A rover's welded chassis needs two inner rails a year, each of which holds three wheel-bearing housings and takes their drive torque. From the middle axle's axis, 41.95 mm barrels pass through at 0 and 287 mm either way; each has a flange on the rail's inner side with four 6.6 mm holes, 29.5 mm to either side and 13 mm above and below its axis, whose screws can be reached only from that side. The 4 mm deck's underside is 38.5 mm above, with 36.4 × 4.4 mm slots at 0 and 95 mm either way; 4 mm end plates begin at 336 mm, with slots 26.4 × 4.4 mm centred 5.5 mm above the axis; two cross angles butt on the inner face from 170 to 200 mm either way. A housing can press down with 935 N and twist with 12 N m, and the chassis may reach 40 mm below the axis.

This rail must locate itself in the deck and end plates, and offer threads that need no access from behind. It is laser cut from 4 mm 5052, which welds well and takes clinch nuts.

Three tabs on top and one at each end stand 4 mm out, flush with the far faces of the slotted plates, and are welded over there. The 42 mm holes are bored after welding, in line with the outer rail.

Twelve 8.7 mm holes take M6 clinch nuts on the outer side, so the screws pull them into the sheet. About 6.9 mm of metal stays between each nut hole and the bore. Drive torque puts 12 / (4 × 0.0322) = 93 N on each screw.

The plate is 66 mm high and leaves only 6.5 mm under the bore. The clamped flange therefore has to spread the downward load into the plate around it.

CAD program (CadQuery, mm):

```python
"""Inner rail: x runs along it, y up, and z from its inner face to its outer one. The origin is 5.5 mm above the middle axle's axis."""

import cadquery as cq

TYRE_D = 225
AXLE_PITCH = 287
AXLE_Z = TYRE_D / 2
CHASSIS_L = 680
CLEARANCE = 85
DECK_Z = 155
PLATE_T = 4
RAIL_L = CHASSIS_L - 2 * PLATE_T
RAIL_H = DECK_Z - PLATE_T - CLEARANCE
END_TAB = 26
DECK_TAB = 36
DECK_TABS = (-95, 0, 95)
AXLES = (-AXLE_PITCH, 0, AXLE_PITCH)
RAIL_BORE = 42
MOUNT_HOLES = [(x, y) for x in (-13, 13) for y in (-29.5, 29.5)]
CLINCH = {4: (5.4, 7.9, 2), 5: (6.4, 8.7, 2), 6: (8.7, 11, 4)}  # shank, body, height

RAIL_BORES = [(y, AXLE_Z - CLEARANCE - RAIL_H / 2) for y in AXLES]
RAIL_NUT_HOLES = [(x + along, y + up) for x, y in RAIL_BORES for up, along in MOUNT_HOLES]

end_tabs = cq.Workplane("XY").rect(CHASSIS_L, END_TAB).extrude(PLATE_T)
deck_tabs = (
    cq.Workplane("XY")
    .pushPoints([(y, RAIL_H / 2) for y in DECK_TABS])
    .rect(DECK_TAB, 2 * PLATE_T)
    .extrude(PLATE_T)
)

rail = (
    cq.Workplane("XY")
    .rect(RAIL_L, RAIL_H)
    .extrude(PLATE_T)
    .union(end_tabs)
    .union(deck_tabs)
    .faces(">Z")
    .workplane(origin=(0, 0, PLATE_T))
    .pushPoints(RAIL_BORES)
    .hole(RAIL_BORE)
    .pushPoints(RAIL_NUT_HOLES)
    .hole(CLINCH[6][0])
)

result = rail
```
